The deck on each side of the machine needs an edge member that joins the ends of its cross beams. One piece should fit right and left.

Measure from the deck's rear edge and from the deck's underside. The cross beams are 120 mm high, lie against the underside, and end 60 mm inside the deck's outer edge. On the right their centres are at 145, 815 and 1,595; on the left at 145 and 825, and the second one there is 200 wide. A folded skirt takes over the edge at 1,965. The track runs 197 below the underside.

Two people, 2 kN, may stand anywhere on the edge. On the left, count on no help from the skirt. It gets mud, water and knocks from the bank. We build 20 a year.

The worst place is on the left, where the edge runs on for 1,040 mm past the face of the last beam. There 2 kN makes 2.1 kN m.

Box section 60 × 120 × 5 mm in S355, with its rounded corners, has a section modulus of 49,100 mm³, so the stress is 42 MPa. That leaves plenty for knocks from the bank.

The 60 mm width fills the space between the beams' ends and the deck's edge. The 120 mm height matches the beams, so each butts on a full face for its weld, and the track keeps 77 mm of clearance.

The piece is sawn square at 1,965 mm, from the deck's rear edge to the skirt. It has no holes and no hand, so the same length serves both sides. Open ends would let in mud and water, which stay and rust the bare inside. So a plate of 49 × 109 × 5 mm closes each end, set 5 mm into the tube and welded all round. Its corners are taken off by 4 mm, which clears an inner radius of up to 7 mm in the tube. The program draws tube, plates and welds as one.

CAD program (FreeCAD, mm):

```python
"""Side rail, from the middle of its rear end: z = 0 lies 60 below the deck's underside."""

import FreeCAD as App
import Part
from FreeCAD import Vector

DECK_X = (735, 3050)
SIDE_RAIL = (60, 120, 5)
END_PLATE = (5, 5)  # thickness, depth inside the tube's end; cut to 49 x 109, corners off by 4
SKIRT_X = 2700


def span(pair):
    return pair[1] - pair[0]


def slab(ends, w, h, r):
    """A bar between two places on the x axis, with its long corners rounded."""
    box = Part.makeBox(span(ends), w, h, Vector(ends[0], -w / 2, -h / 2))
    return box.makeFillet(r, [e for e in box.Edges if e.BoundBox.XLength > span(ends) / 2])


def corner_radius(section):
    return 1.5 * section[2]


def member(section, length):
    """A box section along x from the origin."""
    w, h, wall = section
    outside = slab((0, length), w, h, corner_radius(section))
    inside = slab((0, length), w - 2 * wall, h - 2 * wall, corner_radius(section) - wall)
    return outside.cut(inside)


length, (w, h, wall), (thick, deep) = SKIRT_X - DECK_X[0], SIDE_RAIL, END_PLATE
rail = member(SIDE_RAIL, length)
for x in (deep, length - deep - thick):  # the plates are drawn into the walls, as they are welded all round
    rail = rail.fuse(slab((x, x + thick), w - wall, h - wall, corner_radius(SIDE_RAIL) - wall / 2))

result = rail
Part.show(result)
```
